The spring that opens a 12 kV switch is squeezed between a pin on a turning cam and a swivelling trunnion. A rod must carry the spring's force to the pin and keep the spring straight. Distances are from the pin's axis.

- Cam pin: 11.9 mm, with 12.4 mm of length free for the rod.
- Trunnion: 22 mm across, with a 12 mm cross hole. Its axis is 243.8 mm away at rest and 175.1 mm at the closest.
- Spring: 25 mm inside, 38 mm outside, 218 mm long when free. It starts at 18 mm and ends on a washer of 13 mm bore, 11 mm before the trunnion's axis.
- Force: 110 N at rest, 2,400 N charged.
- For service, a 4 mm pin through the trunnion's axis must hold the spring at rest.
- Indoors, with condensation; 800 a year.

The spring is seven times as long as its mean diameter and is squeezed by a third, so without a core it would bow. The rod is that core. In use only its first 18 mm carry the spring's force, so free-cutting steel is enough, turned between chuck and centre and zinc plated. The tail's end has a 60° centre hole with a 1.6 mm pilot and a 3.35 mm mouth, since in a plain 90° cone a 60° lathe centre would stand on its point. The hole is 3.5 mm deep and ends 2.4 mm short of the service pin's hole.

A collar of 36 × 4 mm seats the spring. Behind it the rod is milled to an eye 12 mm thick with a 12 mm bore: 2,400 N / (12 × 12 mm) = 17 MPa on the pin.

The guide is 24 mm across, 0.5 mm a side inside the coils. It runs as far as it can, to 161 mm. At the closest position the washer's face comes to 164 mm, and the thicker rod would not pass its bore.

From there a tail of 11.9 mm slides through the trunnion. At rest it still reaches 8 mm past the trunnion's axis. On that axis it has a 4.2 mm cross hole for the service pin.

CAD program (CadQuery, mm):

```python
"""Opening rod."""

from math import cos, dist, radians, sin
import cadquery as cq


def polar(centre, radius, angle):
    return centre[0] + radius * cos(radians(angle)), centre[1] + radius * sin(radians(angle))


SWITCH_AT = (167.5, 1085)
EYE_D = 22
EYE_T = 12
CAM_PIN = (47, -39)
STRUT = (polar(SWITCH_AT, *CAM_PIN), (-39, 1036))  # pin and trunnion of the opening spring
COLLAR = 18
ROD_TAIL = 8
CAGE_HOLE = 4.2  # for the 4 mm service pin that holds the spring at rest

span = dist(*STRUT)
collar = 36
guide = (24, 143)
end = span + ROD_TAIL

# stepped shaft
rod = (
    cq.Workplane("XY", origin=(0, 0, -EYE_D / 2))
    .circle(EYE_D / 2).extrude(25)
    .faces(">Z").workplane().circle(collar / 2).extrude(4)
    .faces(">Z").workplane().circle(guide[0] / 2).extrude(guide[1])
    .faces(">Z").workplane().circle(11.9 / 2).extrude(end - COLLAR - guide[1])
    .faces("<Z").edges().fillet(10)
    .faces(">Z").edges().chamfer(1)
)

# centre hole: a 60 degree cone, and a pilot that clears the lathe centre's point
centre_hole = (
    cq.Workplane("XZ")
    .polyline([(0, end), (3.35 / 2, end), (1.6 / 2, end - 1.516), (1.6 / 2, end - 3.05), (0, end - 3.5)]).close()
    .revolve(360, (0, 0), (0, 1))
)

# flats on both sides of the eye
flats = (
    cq.Workplane("XY", origin=(0, 0, -EYE_D / 2))
    .pushPoints([(0, -(EYE_T / 2 + 12)), (0, EYE_T / 2 + 12)])
    .rect(60, 24)
    .extrude(COLLAR - 4 + EYE_D / 2)
)

eye_hole = cq.Workplane("XZ").circle(12 / 2).extrude(EYE_T, both=True)
cage_hole = cq.Workplane("YZ", origin=(0, 0, span)).circle(CAGE_HOLE / 2).extrude(EYE_T, both=True)

result = rod.cut(centre_hole).cut(flats).cut(eye_hole).cut(cage_hole)
```
